Design the side support for a small tilting camera on a racing drone; one shape must serve both sides.

Datum: axis of a round post, 5 mm across and 20 mm long between two plates. Forward and inboard are positive.
- The camera's flat side lies 7.5 mm inboard. Its M2 screw, head up to 4 mm across, is 8 mm forward.
- The pilot sets the height by hand over at least 10 mm and swings the support aside to insert the camera. It must stay where it is put until the screw is tightened.
- The nearest corner of a circuit board is 4.5 mm behind the axis and 1 mm outboard. It must clear when the support is closed.
- Crashes and outdoor temperatures.
- 600 a year, with no money for tooling.

With no tooling allowed, the cheek is printed in PA12, which is also springy enough to hold by friction. A sleeve 10 mm across is reamed to 4.9 mm for the 5 mm post. A closed nylon ring would grip too hard to set by hand, so a 0.8 mm slit lets it open; the estimated hold is 15 N.

The sleeve is 7 mm high, which leaves 13 mm of slide between the plates. A wing reaches 13 mm forward and meets the camera 7.5 mm inboard. It keeps 3 mm of material under the screw head, which sits in a 4.4 mm recess.

A flat 3.6 mm from the axis faces the board's corner, which lies 4.14 mm away in that direction. The gap of 0.54 mm is small and exists only with the cheek closed. A flat at 4 mm would leave 0.14 mm, less than the 0.3 mm or so by which a printed face can stray, and the cheek might touch the board. At 3.6 mm the wall beside the bore is 1.15 mm. Everything is symmetrical about mid height, so the same piece turned over fits the other side.

The model, in FreeCAD:

```python
"""Camera cheek. The standoff is the z axis; the wing points to -x and meets the camera at +y. Turned over, it is the other cheek."""

import math
import FreeCAD as App
import Part
from FreeCAD import Vector

POST_X, POST_Y = 22.5, 17
POST_D = 5
STACK_PITCH = 30.5  # 30.5 x 30.5 M3 flight controller stack
SLEEVE_BORE, SLEEVE_LEAD_IN = POST_D - 0.1, 0.4  # reamed 0.1 tight
CAMERA_W, CAMERA_SCREW_D, CAMERA_HEAD_D = 19, 2.4, 4.4  # 19 mm micro camera, an M2 screw in each side
CHEEK_D, CHEEK_H, CHEEK_T = 10, 7, 3
CHEEK_REACH, CHEEK_NOSE_R = 13, 3
CHEEK_HEEL, CHEEK_BLEND_R = (-3.5, 2.8), 2
CHEEK_PIVOT, CHEEK_SEAT, CHEEK_BACK_ANGLE = 8, 5, 68  # the screw and the rear end of the camera's seat, forward of the post; the angle at which the wing's back leaves the sleeve
CHEEK_FLAT = 3.6  # 0.54 short of the corner of a 36 x 36 board, as a printed face can stray by 0.3
CHEEK_SLIT_W = 0.8  # lets the nylon sleeve spring on its standoff as a soft one does


def polar(start, length, angle):
    return (start[0] + length * math.cos(math.radians(angle)), start[1] + length * math.sin(math.radians(angle)))


def corners_at(part, points):
    return [min(part.Edges, key=lambda e: e.CenterOfMass.distanceToPoint(Vector(*p, 0))) for p in points]


STACK_BEARING = math.degrees(math.atan2(POST_Y - STACK_PITCH / 2, POST_X - STACK_PITCH / 2))


def bore_edges(part, bore=SLEEVE_BORE):
    return [e for e in part.Edges if isinstance(e.Curve, Part.Circle) and abs(e.Curve.Radius - bore / 2) < 1e-3]


seat = POST_Y - CAMERA_W / 2
bottom = Vector(0, 0, -CHEEK_H / 2)

plan = [(0, 0), polar((0, 0), CHEEK_D / 2, CHEEK_BACK_ANGLE), (-CHEEK_SEAT, seat), (-CHEEK_REACH, seat), (-CHEEK_REACH, seat - CHEEK_T), CHEEK_HEEL]
outline = Part.makePolygon([Vector(x, y, -CHEEK_H / 2) for x, y in plan + plan[:1]])
wing = Part.Face(outline).extrude(Vector(0, 0, CHEEK_H))
flat = Part.makeBox(CHEEK_D, CHEEK_D, CHEEK_H, Vector(CHEEK_FLAT, -CHEEK_D / 2, -CHEEK_H / 2))
flat.rotate(Vector(0, 0, 0), Vector(0, 0, 1), STACK_BEARING)

cheek = Part.makeCylinder(CHEEK_D / 2, CHEEK_H, bottom).fuse(wing).cut(flat).removeSplitter()
cheek = cheek.makeFillet(CHEEK_BLEND_R, corners_at(cheek, [CHEEK_HEEL]))

nose = [e for e in cheek.Edges
        if abs(e.CenterOfMass.x + CHEEK_REACH) < 1e-3 and abs(abs(e.CenterOfMass.z) - CHEEK_H / 2) < 1e-3]
cheek = cheek.makeFillet(CHEEK_NOSE_R, nose)

pivot = Vector(-CHEEK_PIVOT, 0, 0)
cheek = cheek.cut(Part.makeCylinder(CAMERA_SCREW_D / 2, seat + 1, pivot, Vector(0, 1, 0)))
cheek = cheek.cut(Part.makeCylinder(CAMERA_HEAD_D / 2, seat - CHEEK_T, pivot, Vector(0, 1, 0)))

cheek = cheek.cut(Part.makeCylinder(SLEEVE_BORE / 2, CHEEK_H, bottom))
cheek = cheek.makeChamfer(SLEEVE_LEAD_IN, bore_edges(cheek))

slit = Part.makeBox(CHEEK_D, CHEEK_SLIT_W, CHEEK_H, Vector(0, -CHEEK_SLIT_W / 2, -CHEEK_H / 2))
slit.rotate(Vector(0, 0, 0), Vector(0, 0, 1), STACK_BEARING)

result = cheek.cut(slit)
Part.show(result)
```
